The dry box of a flooded pool robot, used down to 2.5 m, needs a top that also carries the pump. From the pump's axis and the base's rim plane, the base's opening is 243 mm wide with corners of 8 mm radius, from 54.5 mm ahead to 31 mm behind, with a gasket 3.4 mm and 16 screws 9.6 mm outside its edge; the motor (42 mm across, 56 mm long, rear ears 3 mm thick with screws at ±28 mm, shaft projecting 32 mm through two 8 × 18 × 5 mm seals) must end 88 mm up, a duct is screwed on 70 mm up at ±42 mm, and a frame 22 mm up, 18 mm behind, at ±86 mm. Inside, a circuit board hangs 6 mm up on screws 54 × 66 mm apart, centred 85 mm left and 12 mm ahead, and battery pads at ±50 mm, centred 10 mm behind, are pressed down to 4.5 mm below the rim; three 10 mm connectors pass the roof about 39 mm ahead, and 20,000 are made a year.

One moulding with all seats in it leaves only the gasket, the seals and three connectors as ways in for water. PC-ABS is tough enough for screw bosses and moulds a flat flange.

The flange is 3.5 mm thick and plain underneath, so it bears evenly on the gasket. A 3 mm spigot centres it in the base.

The roof is 4 mm thick. At 2.5 m, 24.5 kPa over a span of 80 mm gives about 5 MPa at its edges; three ribs stiffen it further.

The motor hangs in a round tower whose top is 56 mm above the rim inside, so the shaft ends at 88 mm. Above it a 23 mm nose holds both seals in one bore, 11 mm deep. Hollow posts carry the duct.

Bosses under the roof take motor and board, and two ribs reach down to the battery pads. At the connectors the roof is thinned to 3 mm, in recesses for their nuts.

The part in build123d (millimetres):

```python
"""Box cover. The pump's axis is at x = 0, y = -14 and the base's rim at z = 100; left is +x, ahead is -y."""

import math
from build123d import *

SIDES = (1, -1)
Z = Vector(0, 0, 1)
WALL = 3
DRAFT = 1
SLIGHT = 0.6
COVE = WALL / 2
PILOT = 3.1
CLEAR = 4.3
BOSS = 7.8
GRIP = 11.5
SMALL_PILOT = 2.3
SMALL_BOSS = 6
PUMP_Y = -14
FLOOR_Z = 17
TUB_WALL = 3
TUB_TOP = 122
FRAME_SCREWS = [(70, -104), (86, 4)]
BOX_X = 121.5
BOX_FRONT = -68.5
BOX_REAR = 17
BOX_R = 8
BOX_Z, RIM_Z, ROOF_Z, TOWER_Z = FLOOR_Z + TUB_WALL, 100, 120, 160
BOX_FLOOR, FLANGE_W, FLANGE_T, SCREW_LINE = 4, 13.7, 3.5, 9.6
SEAL_D = 18
SEAL_W = 5
NOSE_D = 23
BATTERY, BATTERY_Y, PAD, PAD_X = (112, 38, 68), -4, (10, 30, 5), 50
PUMP_D = 42
PUMP_L = 56
PUMP_EAR = 28
PUMP_Z = TOWER_Z - BOX_FLOOR
DUCT_Z = 170
DUCT_POST = 42
RECEPTACLES = {"Button": ((-36, -52), "A, 3 pins"), "Charger": ((36, -52), "B, 5 pins"), "Light": ((0, -54), "A, 4 pins")}  # M8, coded so that no plug fits another's place
RECEPTACLE_D = 10
RECEPTACLE_PANEL = 3
CEILING = ROOF_Z - BOX_FLOOR
BOARD_AT = (85, -26, 106)
BOARD_HOLES = (54, 66)


def tan(degrees):
    return math.tan(math.radians(degrees))


def outline(corners, grow=0):
    """A closed wire through corners (u, v) or (u, v, radius), offset outward by grow."""
    spots = [Vector(*c[:2]) for c in corners]
    hand = math.copysign(1, sum(a.cross(b).Z for a, b in zip(spots, spots[1:] + spots[:1])))
    bends = []
    for k, corner in enumerate(corners):
        a, b = (spots[k] - spots[k - 1]).normalized(), (spots[(k + 1) % len(spots)] - spots[k]).normalized()
        spot = spots[k] + (a + b).cross(Z) * (hand * grow / (1 + a.dot(b)))
        if len(corner) < 3 or not corner[2]:
            bends.append([spot])
            continue
        turn = math.atan2(a.cross(b).Z, a.dot(b))
        r = max(corner[2] + grow * hand * math.copysign(1, turn), 0.2)
        run = r * math.tan(abs(turn) / 2)
        bends.append([spot - a * run, spot + (b - a).normalized() * (r / math.cos(turn / 2) - r), spot + b * run])
    edges = []
    for bend, after in zip(bends, bends[1:] + bends[:1]):
        edges += [Edge.make_three_point_arc(*bend)] if len(bend) == 3 else []
        edges += [Edge.make_line(bend[-1], after[0])] if (bend[-1] - after[0]).length > 1e-6 else []
    return Wire(edges)


def rect(u0, u1, v0, v1, r=0):
    return [(u0, v0, r), (u1, v0, r), (u1, v1, r), (u0, v1, r)]


def patch(u, v, wide, high, r=0):
    return rect(u - wide / 2, u + wide / 2, v - high / 2, v + high / 2, r)


def ruled(first, last):
    """The solid between two outlines with the same corners; its flat sides are true planes."""
    faces = Solid.make_loft([first, last], ruled=True).faces()
    return Solid(Shell([Face(Wire.make_polygon([e @ 0 for e in f.outer_wire().order_edges()])) if f.geom_type == GeomType.BSPLINE and f.is_planar else f for f in faces]))


def prism(corners, start, end, draft=0, plane=Plane.XY, grow=0):
    """The outline drawn from start to end along the plane's normal, narrowing by draft."""
    first = plane.offset(start) * outline(corners, grow)
    if not draft:
        return Solid.extrude(Face(first), plane.z_dir * (end - start))
    return ruled(first, plane.offset(end) * outline(corners, grow - abs(end - start) * tan(draft)))


def peg(d, at, way, length, draft=0):
    """A round pin, boss or hole from at along way, narrowing by draft."""
    plane = Plane(at, z_dir=way)
    return Solid.make_cone(d / 2, d / 2 - length * tan(draft), length, plane) if draft else Solid.make_cylinder(d / 2, length, plane)


def pilot(at, way, depth=GRIP, d=PILOT):
    """A core hole for a thread-forming screw, with its lead-in."""
    return peg(d, at, way, depth, SLIGHT).fuse(peg(d + 1, at, way, 0.6, 45))


def blended(body, r, where):
    """The body with a radius on those of its sharp edges whose middles lie where."""
    body = body.solids()[0]
    sharp = lambda normals: normals[0].dot(normals[-1]) < 0.98
    return body.fillet(r, [edge for edge in body.edges() if where(edge @ 0.5) and sharp([face.normal_at(edge @ 0.5) for face in body.faces() if edge in face.edges()])])


def roots(part, axis, level):
    """The edges round all that stands on the part's face at this level."""
    return ShapeList(edge for face in part.faces().filter_by(axis) if abs(face.center().dot(axis.direction) - level) < 0.01 for wire in face.inner_wires() for edge in wire.edges())


BOX_RIM = rect(-BOX_X, BOX_X, BOX_FRONT, BOX_REAR, BOX_R)
RIM_CORNER = (BOX_R + SCREW_LINE) / math.sqrt(2) - BOX_R
RIM_SCREWS = [*[(x, y) for x in (-84, -42, 0, 42, 84) for y in (BOX_FRONT - SCREW_LINE, BOX_REAR + SCREW_LINE)],
              *[(s * (BOX_X + RIM_CORNER), y) for s in SIDES for y in (BOX_FRONT - RIM_CORNER, BOX_REAR + RIM_CORNER)],
              *[(s * (BOX_X + SCREW_LINE), (BOX_FRONT + BOX_REAR) / 2) for s in SIDES]]
BOARD_SCREWS = [(BOARD_AT[0] + s * BOARD_HOLES[0] / 2, BOARD_AT[1] + k * BOARD_HOLES[1] / 2) for s in SIDES for k in SIDES]
BATTERY_Z = BOX_Z + BOX_FLOOR


def seal_bore(at, way, depth):
    """The seat of lip seals, from its mouth inward."""
    return peg(SEAL_D - 0.09, at, way, depth).fuse(peg(SEAL_D + 1, at, way, 0.8, 35))


ceiling, ears = CEILING, PUMP_Z - PUMP_L + 3
pad_top = BATTERY_Z + BATTERY[2] + PAD[2] * 0.7
with BuildPart() as cover:
    add([prism(BOX_RIM, RIM_Z, RIM_Z + FLANGE_T, DRAFT, grow=FLANGE_W), prism(BOX_RIM, RIM_Z, RIM_Z - 3, 5, grow=-0.2), prism(BOX_RIM, RIM_Z, ROOF_Z, DRAFT, grow=1.2)])
    fillet(cover.edges().group_by(Axis.Z)[-1], 4)
    add([peg(PUMP_D + 8.5, (0, PUMP_Y, ROOF_Z), Z, TOWER_Z - ROOF_Z, DRAFT), peg(NOSE_D, (0, PUMP_Y, TOWER_Z), Z, 2 * SEAL_W + 1, DRAFT)])
    add([peg(13, (s * DUCT_POST, PUMP_Y, ROOF_Z), Z, DUCT_Z - ROOF_Z, 2.8) for s in SIDES])
    fillet([edge for level in (RIM_Z + FLANGE_T, ROOF_Z, TOWER_Z) for edge in roots(cover, Axis.Z, level)], COVE)
    add(blended(prism(BOX_RIM, RIM_Z - 3, ceiling, DRAFT, grow=-2.5), COVE, lambda at: at.Z > ceiling - 1), mode=Mode.SUBTRACT)
    add(blended(peg(PUMP_D + 2.4, (0, PUMP_Y, ceiling), Z, PUMP_Z - ceiling, DRAFT), COVE, lambda at: at.Z > PUMP_Z - 1), mode=Mode.SUBTRACT)
    add([peg(8.4, (s * DUCT_POST, PUMP_Y, ceiling), Z, DUCT_Z - ceiling - 14, 2.8) for s in SIDES], mode=Mode.SUBTRACT)
    add([pilot((s * DUCT_POST, PUMP_Y, DUCT_Z), -Z) for s in SIDES], mode=Mode.SUBTRACT)
    add([seal_bore((0, PUMP_Y, TOWER_Z + 2 * SEAL_W + 1), -Z, 2 * SEAL_W + 1), peg(11, (0, PUMP_Y, PUMP_Z), Z, 5), peg(16.1, (0, PUMP_Y, PUMP_Z), Z, 1.7)], mode=Mode.SUBTRACT)
    add([peg(BOSS + 0.4, (s * PUMP_EAR, PUMP_Y, ceiling), -Z, ceiling - ears, DRAFT) for s in SIDES])
    add([pilot((s * PUMP_EAR, PUMP_Y, ears), Z) for s in SIDES], mode=Mode.SUBTRACT)
    add([peg(SMALL_BOSS + 0.4, (*spot, ceiling), -Z, ceiling - BOARD_AT[2], DRAFT) for spot in BOARD_SCREWS])
    add([pilot((*spot, BOARD_AT[2]), Z, 9.5, SMALL_PILOT) for spot in BOARD_SCREWS], mode=Mode.SUBTRACT)
    add([prism(patch(s * PAD_X, BATTERY_Y, 2.6, PAD[1] - 4), ceiling, pad_top, SLIGHT) for s in SIDES])  # these hold the battery down
    add([prism(rect(x - 1.1, x + 1.1, BOX_FRONT + 1.5, BOX_REAR - 1.5), ceiling, ceiling - 6, DRAFT) for x in (-74, 74, 98)])
    x, y = FRAME_SCREWS[1]
    add([peg(BOSS + 0.4, (s * x, y, ROOF_Z - 1), way, high, DRAFT) for s in SIDES for way, high in ((Z, TUB_TOP - ROOF_Z + 1), (-Z, 11))])
    add([pilot((s * x, y, TUB_TOP), -Z, 11) for s in SIDES], mode=Mode.SUBTRACT)
    add([peg(CLEAR, (*spot, RIM_Z), Z, FLANGE_T) for spot in RIM_SCREWS], mode=Mode.SUBTRACT)
    for spot, coding in RECEPTACLES.values():
        add([peg(RECEPTACLE_D + 0.2, (*spot, ceiling), Z, BOX_FLOOR), peg(18, (*spot, ceiling + RECEPTACLE_PANEL), Z, BOX_FLOOR, -20)], mode=Mode.SUBTRACT)

result = cover.part
```
